On the nose of a robotic pool cleaner sits a clear emblem in the form of an eye. It has no lamp behind it; the brand wants it to catch the light by its relief.
- Yearly need: 30,000.
- Heights are from the pool floor. The shell is 3 mm thick, with a rebate 1.7 mm deep, from height 100.4 up, round an opening from height 103 to 114.8, 28.6 mm wide at the bottom and 22.8 at the top.
- A notch 8.8 mm wide leads from the opening down to height 100.9.
- A window fitted later surrounds the emblem at top and sides. It leaves a space 51 mm wide at the bottom, 41 at the top, up to height 120.1.
- Relief may stand out up to 2 mm beyond the pane, so that the tracks still touch a wall first.
- Pushed in from the front; no glue, no screws. Sun, chlorinated water, knocks.

Clear polycarbonate suits an emblem that is snapped in and knocked about, in a UV-stabilised grade, since the plain one yellows in the sun, and injection moulding gives the relief for nothing: it lies in the cavity. The pane is 2 mm thick. On it a field rises 1.3 mm inside a flat border, with the eye sunk into it and a pupil of 16 × 6.5 mm on a stem. The field's flanks lean 30 degrees, which throws the light sideways and releases from the tool.

There is room for only two catches. At the bottom a stiff toe, 8 mm wide with a 0.55 mm barb, passes the shell's notch behind the stem. At the top a tab carries a 1 mm barb on a bridge over a 15 mm slit, since an arm of less than 2 mm could not bend. As the lens is pushed in, the bridge gives and lets the toe ride over the notch's floor, for which the lens must rise 0.45 mm. So the tab's upper face lies 0.6 mm under the opening's top. With a gap of only 0.1 mm it would be 14.25 mm from the toe's barb to the upper face of the tab's stiff root, where the shell leaves 13.9, and the lens would jam by 0.35 mm. At 13.75 mm the root clears by 0.15 mm, and by 0.1 at its corners. The bridge has to give 0.4 + 0.45 = 0.85 mm. Its barb, 2 mm wide, stiffens the middle, so that 6.5 mm are left to bend at each side. At the tab's full 1.3 mm that would be a strain of 3 × 0.85 × 1.3 / 6.5² = 7.8%, where polycarbonate bears about 4% once; so the bridge is 0.6 mm thick, which makes it 3.6%. But so low a root does not keep the toe down: the lens could rise 0.6 mm, and the toe bites only 0.45. The window has to stop it. Its gap over the lens is 0.1 mm, and it has 0.1 mm of play itself, which leaves the toe 0.45 − 0.1 − 0.1 = 0.25 mm. Until the window is in, a push from below can still free the toe. Flats under both barbs let two small slides draw straight out.

The part in CadQuery (millimetres):

```python
"""Lens. It goes in before the window: the toe behind its stem rides over the notch's floor as the tab over its eye gives."""

import math
import cadquery as cq

SIDES = (-1, 1)
DRAFT = 0.6
WALL = 3
SNAP_GAP = 0.15  # behind a barb, so that it always drops in
FAR = 500
HULL = [
    (84, -62.5, (52, -62.2), (62, -62), (137, -44), 26),
    (105, -61.8, (61, -59.8), (73, -58.6), (137, -38), 24),
    (125, -60.8, (70, -57.2), (87, -54.5), (138, -33), 22),
    (148, -59.3, (79, -54), (102, -48.5), (139, -26), 22),
    (174, -56.7, (90, -49.6), (119, -38), (141, -15), 30),
    (197, -52.5, (101, -44), (128, -29), (140, -3.5), 42),
    (220, -46, (104, -40.5), (125, -28), (136, 2), 50),
    (255, -36, (99, -33), (117, -21), (129, 10), 58),
    (300, -24, (91, -22), (107, -11), (120, 18), 66),
]
SKIRT_Z, SIDE_X, SIDE_LEAN = 140, 159, 10
TAIL_Y, TAIL_LEAN, TAIL_CORNER = 332, 8, 52
WINDOW_WALL = 2
WINDOW_PROUD = 0.3
NOSE_Y = (-90, -40)
TAB_W, TAB_T, TAB_SLIT, TAB_BARB = 18, 1.3, (15, 0.7), 2
TAB_BRIDGE, TAB_CREST = 0.6, 1  # the bridge's thickness, and the height of its barb
LENS = [(0, 120.3, 150), (20.3, 119.1, 1.5), (25, 101, 1), (0, 100.6, 700)]  # its top edge stays 0.1 under the window, which keeps the toe down
LENS_FIELD, LENS_RELIEF, LENS_BEVEL = [(0, 118.5, 150), (18.7, 117.5, 5.5), (23.4, 101.4, 1.5), (0, 101, 700)], 1.3, 30  # raised inside a flat border
LENS_EYE = [(0, 114.8), (11.4, 114.8, 4), (14.3, 103, 4), (0, 103)]
LENS_PUPIL, LENS_STEM, LENS_DOT = (16, 6.5, 3, (0, 108.5)), (8.8, 100.9), (1.4, (18.8, 117.5))  # the stem's notch: width, z of its floor
LENS_TOE = (8, 0.55)  # width, barb
LENS_GAPS = (0.1, 0.6)  # under the toe, and over the tab's root, so that the lens can rise as the toe's barb passes


def tan(angle):
    return math.tan(math.radians(angle))


def both(points):
    """Points of the right side, and their mirror images."""
    return [(side * p[0], *p[1:]) for side in SIDES for p in points]


def whole(half):
    """An outline from its right half, which begins and ends on the middle."""
    return half + [(-p[0], *p[1:]) for p in half[-2:0:-1]]


def box(x0, x1, y0, y1, z0, z1):
    return cq.Workplane(origin=(x0, y0, z0)).box(x1 - x0, y1 - y0, z1 - z0, centered=False)


def corners(width, depth, radius=0, at=(0, 0)):
    return [(at[0] + i * width / 2, at[1] + j * depth / 2, radius) for i, j in ((-1, -1), (1, -1), (1, 1), (-1, 1))]


def outline(points, inset=0, z=0):
    """The closed wire through corners (x, y, radius), moved inward by inset."""
    spots = [cq.Vector(p[0], p[1], z) for p in points]
    sense = math.copysign(1, sum(a.cross(b).z for a, b in zip(spots, spots[1:] + spots[:1])))
    ends = []
    for k, spot in enumerate(spots):
        come, go = (spot - spots[k - 1]).normalized(), (spots[(k + 1) % len(spots)] - spot).normalized()
        turn = math.atan2(come.cross(go).z, come.dot(go)) * sense
        inward = cq.Vector(0, 0, sense).cross(come + go).normalized()
        spot = spot + inward * (inset / math.cos(turn / 2))
        radius = points[k][2] if len(points[k]) > 2 else 0
        radius = radius and max(radius - inset * math.copysign(1, turn), 0.3)
        reach = radius * abs(math.tan(turn / 2))
        middle = spot + inward * math.copysign(radius * (1 / math.cos(turn / 2) - 1), turn)
        ends.append((spot - come * reach, middle, spot + go * reach) if radius else (spot,))
    edges = []
    for end, following in zip(ends, ends[1:] + ends[:1]):
        edges += [cq.Edge.makeThreePointArc(*end)] if len(end) > 1 else []
        edges.append(cq.Edge.makeLine(end[-1], following[0]))
    return cq.Wire.assembleEdges(edges)


def drafted(points, z0, z1, draft=DRAFT, inset=0):
    """An outline at z0, extruded to z1 and narrowing on the way."""
    if not draft:
        return cq.Solid.extrudeLinear(cq.Face.makeFromWires(outline(points, inset, z0)), cq.Vector(0, 0, z1 - z0))
    return cq.Solid.makeLoft([outline(points, inset, z0), outline(points, inset + abs(z1 - z0) * tan(draft), z1)], True)


def along(points, y0, y1, draft=0, inset=0):
    """A front profile (x, z) extruded from y0 to y1."""
    return cq.Workplane(obj=drafted(points, -y0, -y1, draft, inset).moved(cq.Location(cq.Plane.named("XZ"))))


def hook(length, width, thick, barb):
    """A snap arm that rises along Z behind y = 0; its barb stands out toward +Y at that length."""
    tip = length + 3 * barb + 1
    narrow = width - 2 * tip * tan(DRAFT)
    arm = (
        cq.Workplane(origin=(0, -thick / 2, 0))
        .rect(width, thick)
        .workplane(offset=tip)
        .center(0, 0.1 * thick)
        .rect(narrow, 0.8 * thick)
        .loft(ruled=True)
    )
    profile = [(-0.3, length), (barb, length), (barb, length + 0.5), (0, tip - 0.2), (-0.3, tip - 0.2)]
    return arm.union(cq.Workplane("YZ").polyline(profile).close().extrude(narrow / 2 - 0.1, both=True))


def pane_tab(length):
    """A pane's snap tab, on the frame of a hook. It is too short to bend, so a slit makes a springy bridge of its end."""
    profile = [(-0.5, length), (TAB_CREST, length), (TAB_CREST, length + 0.5), (-0.5, length + 2.6)]
    barb = cq.Workplane("YZ").polyline(profile).close().extrude(TAB_BARB / 2, both=True)
    return cq.Workplane(obj=drafted(corners(TAB_W, TAB_T, at=(0, -TAB_T / 2)), -0.5, length + 2.8)).union(barb)


def barb_room(length, reach=6):
    """That slit, the flat under the barb, along which the mould's slide draws out, and the hollow that thins the bridge."""
    width, high = TAB_SLIT
    flat = box(-TAB_BARB / 2, TAB_BARB / 2, -0.1, reach, 0.5, length)
    hollow = drafted(corners(width, 1, at=(0, -TAB_BRIDGE - 0.5)), length + 3, length - high)
    return box(-width / 2, width / 2, -TAB_T - 0.3, reach, length - high, length).union(flat).union(hollow)


def faired(rows, count=16):
    """Rows at even steps of their first number, on natural cubic splines through the given rows."""
    stations = [row[0] for row in rows]
    steps = [b - a for a, b in zip(stations, stations[1:])]

    def fair(column):
        if isinstance(column[0], (tuple, list)):
            return list(zip(*map(fair, zip(*column))))
        rates, bends = [(b - a) / h for a, b, h in zip(column, column[1:], steps)], [0] * len(rows)
        for k in [*range(1, len(steps))] * 30:
            bends[k] = (3 * (rates[k] - rates[k - 1]) - (steps[k - 1] * bends[k - 1] + steps[k] * bends[k + 1]) / 2) / (steps[k - 1] + steps[k])
        values = []
        for i in range(count):
            station = stations[0] + sum(steps) * i / (count - 1)
            k = min(sum(s <= station for s in stations), len(steps)) - 1
            t = (station - stations[k]) / steps[k]
            values.append(column[k] + t * steps[k] * rates[k] - t * (1 - t) * steps[k] ** 2 * ((2 - t) * bends[k] + (1 + t) * bends[k + 1]) / 6)
        return values

    return fair(rows)


def side_x(z):
    return SIDE_X - (z - SKIRT_Z) * tan(SIDE_LEAN)


def walls(inset=0):
    """The body's sides, with the creased nose."""
    sections = []
    for z, nose, inner, outer, cheek, flat in faired(HULL):
        x, tail = side_x(z), TAIL_Y - (z - SKIRT_Z) * tan(TAIL_LEAN)
        half = [(0, nose), inner, outer, cheek, (x, flat), (x, tail - TAIL_CORNER), (x - 11, tail - 17), (x - 48, tail - 4), (0, tail)]
        ways = [(1, 0), *((b[0] - a[0], b[1] - a[1]) for a, b in zip(half, half[2:5])), (0, 1), (0, 1), (-1, 1), (-8, 1), (-1, 0)]
        right = [cq.Vector(p[0], p[1], z) + cq.Vector(-way[1], way[0], 0).normalized() * inset for p, way in zip(half, ways)]
        left = [cq.Vector(-p.x, p.y, z) for p in right]
        edges = [cq.Edge.makeThreePointArc(left[1], right[0], right[1])]
        for p in (right, left):
            start = (p[3] - p[2]).normalized() + (p[2] - p[1]).normalized() * 0.8
            ways = [start.normalized() * (2 * (p[3] - p[2]).Length), cq.Vector(0, 2 * (p[4] - p[3]).Length, 0)]
            edges += [
                cq.Edge.makeLine(p[1], p[2]),
                cq.Edge.makeSpline(p[2:5], ways, parameters=[0, 0.5, 1], scale=False),
                cq.Edge.makeLine(p[4], p[5]),
            ]
        ways = [cq.Vector(0, 1, 0), cq.Vector(0, -1, 0)]
        edges.append(cq.Edge.makeSpline(right[5:] + left[7:4:-1], ways, parameters=[0, 38, 78, 176, 274, 314, 352], scale=False))
        sections.append(cq.Wire.assembleEdges(edges))
    return cq.Solid.makeLoft(sections)


def nose_y(x, z, inset=0):
    """Where a line along +Y first meets the nose."""
    line = cq.Edge.makeLine(cq.Vector(x, -200, z), cq.Vector(x, 0, z))
    return min(v.Y for v in line.intersect(walls(inset)).Vertices())


def pane(shape, inset=0):
    return along(whole(shape), *NOSE_Y, 0, inset).intersect(walls(-WINDOW_PROUD)).cut(walls(WINDOW_WALL - WINDOW_PROUD))


def lens_catches():
    """The place and the length of the toe behind the lens's stem, and of the snap tab over its eye."""
    catches = []
    for way, edge, gap in zip(SIDES, (LENS_STEM[1], LENS_EYE[0][1]), LENS_GAPS):
        z = edge - way * gap
        root = nose_y(0, z, 0.9)
        place = cq.Location(cq.Plane(origin=(0, root, z), xDir=(-way, 0, 0), normal=(0, 1, 0)))
        catches.append((place, nose_y(TAB_BARB / 2, edge + way * 0.6, WALL) - root + SNAP_GAP))
    return catches


def toe_room(length, reach=6):
    """The flat under the toe's barb, along which the mould's slide draws out."""
    return box(-LENS_TOE[0] / 2, LENS_TOE[0] / 2, 0, reach, 0.6, length)


def lens_relief():
    """The raised field with the eye sunk into it, and in that the pupil on its stem."""
    (width, floor), pupil_z = LENS_STEM, LENS_PUPIL[3][1]
    face = nose_y(0, pupil_z) - WINDOW_PROUD

    def raised(points, bevel):
        return along(points, face + 0.6, face - LENS_RELIEF - 0.6, bevel, -0.6 * tan(bevel))

    channel, stem = (corners(w, pupil_z - low, at=(0, (pupil_z + low) / 2)) for w, low in ((width, floor - 3), (width - 2.2, floor + 0.3)))
    return (
        raised(whole(LENS_FIELD), LENS_BEVEL)
        .cut(raised(whole(LENS_EYE), -LENS_BEVEL))
        .cut(raised(channel, -LENS_BEVEL / 2))
        .union(raised(corners(*LENS_PUPIL), LENS_BEVEL))
        .union(raised(stem, LENS_BEVEL / 2))
        .intersect(walls(-WINDOW_PROUD - LENS_RELIEF))
    )


(toe, toe_length), (tab, tab_length) = lens_catches()
dots = cq.Workplane("XZ").pushPoints(both([LENS_DOT[1]])).circle(LENS_DOT[0] / 2).extrude(FAR).cut(walls(0.3))
lens = (
    pane(LENS)
    .union(lens_relief())
    .cut(dots)
    .union(hook(toe_length, LENS_TOE[0], TAB_T, LENS_TOE[1]).val().moved(toe))
    .union(pane_tab(tab_length).val().moved(tab))
    .cut(toe_room(toe_length).val().moved(toe))
    .cut(barb_room(tab_length).val().moved(tab))
)

result = lens
```
